- Carries the end switches, end stops and encoder reader of a camera head's tilt axis. 100 a year, in a dry housing.
- Datums: the tilt axis, and the inner face of the housing's side wall.
- A bearing carrier of 48 mm diameter stands 1 mm out of the wall round the axis. A 40 mm ring on the shaft comes within 3 mm of the wall.
- A 6 mm pin sticks out of that ring to a radius of 50 mm, its axis 9 mm from the wall. It points straight up at mid-travel and swings 60° each way.
- A switch (20 × 10 × 6.4 mm, two M2 screws 9.5 mm apart) must trip at each end; a hard stop follows 3° later and takes 14 N·m.
- The reader has two M3 screws 26 mm apart, 33 mm below the axis.
- Two M4 screws come through the wall 30 mm below the axis, 42 mm to either side.
- Free space: 76 mm below the axis, 58 above, 74 behind, 86 ahead.

Switches, stops and reader must agree in angle, so all of them go on one plate whose holes fix that agreement. It is 80 × 122 mm, with a 50 mm hole that clears the bearing carrier and lets the shaft's ring dip in.

The stops are 6 mm pins pressed into reamed holes at 32 mm radius. The swinging pin touches one when their centres are asin(6/32) = 10.8° apart, so the holes lie 60 + 3 + 10.8 = 73.8° from the top.

Each stop takes 14/0.032 = 440 N, 6.5 mm from the middle of its hole. In 5 mm of plate the peak pressure is about 130 MPa, which 6061-T6 bears well. That depth also gives the M2, M3 and M4 threads enough hold.

The outline is laser-cut; then the holes are reamed and tapped.

CAD program (CadQuery, mm):

```python
"""Sensor plate. The tilt axis is z, which runs inward from the wall's face at z = 0; x points up and y ahead."""

from math import asin, cos, degrees, radians, sin
import cadquery as cq

TILT_RANGE = (-30, 90)
SENSOR_T = 5
PIN_D = 6
STOP_R = 32
SWITCH_R = 46


def turned(x, y, angle):
    a = radians(angle)
    return (x * cos(a) - y * sin(a), x * sin(a) + y * cos(a))


READER_SCREWS = [(-33, s * 13) for s in (-1, 1)]
SENSOR_BOLTS = [(-30, s * 42) for s in (-1, 1)]
SWING = (TILT_RANGE[1] - TILT_RANGE[0]) / 2
STOP_PINS = [turned(STOP_R, 0, s * (SWING + 3 + degrees(asin(PIN_D / STOP_R)))) for s in (-1, 1)]
LIMIT_BOLTS = [turned(SWITCH_R + dx, s * (8.5 + PIN_D / 2 + 2), s * SWING) for s in (-1, 1) for dx in (-4.75, 4.75)]

# threads at their major diameter
plate = (
    cq.Workplane("XY", origin=(-5, 0, 0))
    .box(80, 122, SENSOR_T, centered=(True, True, False))
    .edges("|Z")
    .fillet(6)
    .faces(">Z")
    .workplane(origin=(0, 0, 0))
    .hole(2 * 25)
    .pushPoints(STOP_PINS)
    .hole(PIN_D)
    .pushPoints(LIMIT_BOLTS)
    .hole(2)
    .pushPoints(READER_SCREWS)
    .hole(3)
    .pushPoints(SENSOR_BOLTS)
    .hole(4)
)

result = plate
```
